Before a wheel bearing is fitted to the car, its two inner rings must not fall out; this part links them. Once the axle nut is tight it must carry none of the clamping force, up to 76 kN. Distances count from the face where the rings meet. Both thin ends are 37 mm across, with grooves down to 35.8 mm: from 2.35 to 2.95 mm in the first ring and from 2.2 to 3.3 mm in the second. Behind each groove stands a 38.6 mm collar. The part goes onto the first ring, then the second is pushed in blind, led by a taper from 35.6 to 37 mm. Ball cages turning outside leave a 46 mm bore free. It sits in grease, from -40 to 120 °C, and 200,000 are needed a year.

The link has to open by 0.4 mm a side and close again. A closed hoop would need to stretch by 0.4 / 18.7 = 2%, too much for steel, so this is an open ring of 335° with a 2 mm straight tail, coiled from spring steel strip.

The model shows it as it sits, 37 mm inside like the ends under it; coiled to that shape, it would have no grip on them. It must be coiled 10° tighter, to 345° when free. That brings the middle of the strip to a radius of 18.7 * 335 / 345 = 18.16 mm and the inside to 35.9 mm, so that it hugs the rings.

The section is a channel 5.8 mm wide and 0.4 mm thick, flanges inward. They reach in to 36.2 mm, which gives 0.4 mm of catch under the 37 mm ends and 0.2 mm of air above the groove floors.

The width is set by three sums. Pushed back against the first collar, the far flange clears the second groove's edge by 5.8 - 2.95 - 0.4 - 2.2 = 0.25 mm, so it snaps in. With 5.0 mm between flanges, the rings can part by 5.0 - 2.35 - 2.2 = 0.45 mm. Clamped, the collars stand 6.25 mm apart and leave the clip 0.45 mm of free length.

The model, in FreeCAD:

```python
"""Retainer, drawn as it sits on the rings; free, it is coiled 10 degrees tighter."""

import FreeCAD as App
import Part
from FreeCAD import Vector

CLIP_R, CLIP_W, CLIP_H, CLIP_T, CLIP_ARC = 18.9, 5.8, 0.8, 0.4, 335
CLIP_TAIL = 2  # straight end by which the coiler grips it

section = [
    Vector(CLIP_R, 0, -CLIP_W / 2),
    Vector(CLIP_R, 0, CLIP_W / 2),
    Vector(CLIP_R - CLIP_H, 0, CLIP_W / 2),
    Vector(CLIP_R - CLIP_H, 0, CLIP_W / 2 - CLIP_T),
    Vector(CLIP_R - CLIP_T, 0, CLIP_W / 2 - CLIP_T),
    Vector(CLIP_R - CLIP_T, 0, -CLIP_W / 2 + CLIP_T),
    Vector(CLIP_R - CLIP_H, 0, -CLIP_W / 2 + CLIP_T),
    Vector(CLIP_R - CLIP_H, 0, -CLIP_W / 2),
]
face = Part.Face(Part.makePolygon(section + section[:1]))

clip = face.revolve(Vector(0, 0, 0), Vector(0, 0, 1), CLIP_ARC)
tail = face.extrude(Vector(0, -CLIP_TAIL, 0))

result = clip.fuse(tail).removeSplitter()
Part.show(result)
```
